- Divides a small engine's muffler into two chambers, so that the gas must turn and spread before it leaves.
- Datum: centre of the muffler's outline, seen from the inlet side, x right and z up.
- Muffler: two pressed steel shells, 190 x 134 over their walls, with corners of 32. Each has a flat brim 9 wide all round; the baffle lies where the brims meet.
- Inlet pipe: bore 19.8, mouth at (-4, 41), 13.6 ahead of the baffle.
- Tailpipe: same bore, mouth at (52, -28), 19.5 behind it.
- The baffle must open more area than a pipe's bore.
- Muffler walls reach about 350 °C; it shakes with the engine.
- Quantity: 30,000 a year.

A flat plate is enough here, so I blank and perforate it in one die from 0.91 mm DC01 sheet, a steel that welds readily to the shells. It takes the brims' full outline, 208 by 152 mm. One seam weld round the edge then joins both shells and the baffle, and the plate cannot rattle.

The holes lie away from both pipes. There are 25 of 5 mm, in a square grid at 10 mm pitch, centred on (-54, -23). From the inlet the gas travels about 80 mm sideways to reach them, and about 105 mm back across the second chamber to the tailpipe. The inlet jet meets solid plate first.

Together the holes open 25 x 19.63 = 491 mm². The pipe's bore has 309 mm², so the baffle has 1.6 times its area.

CAD program (build123d, mm):

```python
"""Muffler baffle. Drawn with the brief's z along y, and z toward the inlet; the brief's datum lies at (0, 115)."""

import math
from build123d import *

WAYS = {"X": Vector(1, 0, 0), "Y": Vector(0, 1, 0), "Z": Vector(0, 0, 1)}
PLANES = {"X": Plane.YZ, "Y": Plane.XZ, "Z": Plane.XY}  # a sketch across X is drawn in (y, z), across Y in (x, z), across Z in (x, y)
MUFFLER = (-95, 48, 95, 182)
MUFFLER_BRIM = 9
MUFFLER_T = 0.91


def outline(corners, r=0):
    """A sketch through corners (u, v) or (u, v, radius); r rounds those that name no radius."""
    spots, ends, edges = [Vector(c[0], c[1]) for c in corners], [], []
    for k, (here, corner) in enumerate(zip(spots, corners)):
        radius = corner[2] if len(corner) > 2 else r
        if radius <= 0:
            ends.append((here, None, here))
            continue
        back, on = (spots[k - 1] - here).normalized(), (spots[(k + 1) % len(spots)] - here).normalized()
        half = math.acos(back.dot(on)) / 2
        leg = radius / math.tan(half)
        ends.append((here + back * leg, here + (back + on).normalized() * (radius / math.sin(half) - radius), here + on * leg))
    for k, (start, middle, end) in enumerate(ends):
        if (start - ends[k - 1][2]).length > 1e-6:
            edges.append(Edge.make_line(ends[k - 1][2], start))
        if middle is not None:
            edges.append(Edge.make_three_point_arc(start, middle, end))
    return Face(Wire(edges))


def oblong(u0, v0, u1, v1, r=0):
    return outline([(u0, v0), (u1, v0), (u1, v1), (u0, v1)], r)


def disc(d, at=(0, 0)):
    return Face(Wire.make_circle(d / 2, Plane(origin=(*at, 0))))


def discs(d, spots):
    return [disc(d, at) for at in spots]


def laid(sketch, axis, at):
    return Pos(WAYS[axis] * at) * (PLANES[axis] * sketch)


def prisms(sketches, axis, start, end, draft=0):
    """Sketches extruded along an axis; with draft they narrow from start to end."""
    way, out = WAYS[axis] * (end - start), []
    for sketch in sketches if isinstance(sketches, list) else [sketches]:
        solid = Solid.extrude(laid(sketch, axis, start), way)
        if draft:
            walls = [f for f in solid.faces() if abs(f.normal_at().dot(WAYS[axis])) < 0.5]
            solid = solid.draft(walls, Plane(WAYS[axis] * start, z_dir=way), draft)
        out.append(solid)
    return out


def pad(sketches, axis, start, end, draft=0):
    add(prisms(sketches, axis, start, end, draft))


def pocket(sketches, axis, start, end, draft=0):
    add(prisms(sketches, axis, start, end, draft), mode=Mode.SUBTRACT)


def wider(box, by, r):
    return oblong(box[0] - by, box[1] - by, box[2] + by, box[3] + by, r)


def muffler_brim(wide=MUFFLER_BRIM):
    return wider(MUFFLER, wide, 32 + wide)


with BuildPart() as p:
    pad(muffler_brim(), "Z", 0, MUFFLER_T)
    pocket(discs(5, [(-74 + 10 * i, 72 + 10 * k) for i in range(5) for k in range(5)]), "Z", 0, MUFFLER_T)

result = p.part
```
